- Shows a passer-by that a clamp's nut has been run down: it stands out of the nut's top when it has, and is flush when it hasn't.
- Datum: the inner face on which it rests when flush, an annulus with a Ø7 hole.
- Nut: chamber Ø8.8 at its narrowest; above it a guide hole Ø5, 3 mm long, whose outer end is 19.1 mm from the datum. It may not fall out.
- Bolt tip, Ø6.6, comes through the Ø7 hole and lifts it by 3 mm, at most 4.5.
- Return spring: outside Ø6.5, wire 0.5, round the stem, pressing down with up to 3.5 N.
- Indoors, wiped with alcohol, up to 150 °C; no flaking finish.
- 1,500 a year.

It carries only a few newtons but has to be seen, so colour decides the material. 6061 aluminium takes a red anodised surface, which is part of the metal and doesn't flake like paint. It is turned from rod.

The stem is 4.9 mm across, which leaves 0.1 mm of play in the guide, including room for the coat. It also passes inside the spring's 5.5 mm. At 19.1 mm long it ends exactly flush when it rests on the inner face.

The flange at its foot is 8.5 mm across and 2 mm thick. It spans the 7 mm hole, gives the bolt's tip a face to push on and the spring a seat, and can't pass the 5 mm guide hole. The top edge has a 0.3 mm chamfer.

CAD program (build123d, mm):

```python
"""Indicator."""

from build123d import *

NUT_L = 49.4
BREAK = 0.3
BUSH_L = 30.3
FLAG_D = 4.9
FLAG_FOOT_D = 8.5
FLAG_FOOT_T = 2
FLAG_L = NUT_L - BUSH_L
ON_BASE = (Align.CENTER, Align.CENTER, Align.MIN)

with BuildPart() as flag:
    Cylinder(FLAG_FOOT_D / 2, FLAG_FOOT_T, align=ON_BASE)
    Cylinder(FLAG_D / 2, FLAG_L, align=ON_BASE)
    chamfer(flag.edges().sort_by(Axis.Z)[-1], BREAK)

result = flag.part
```
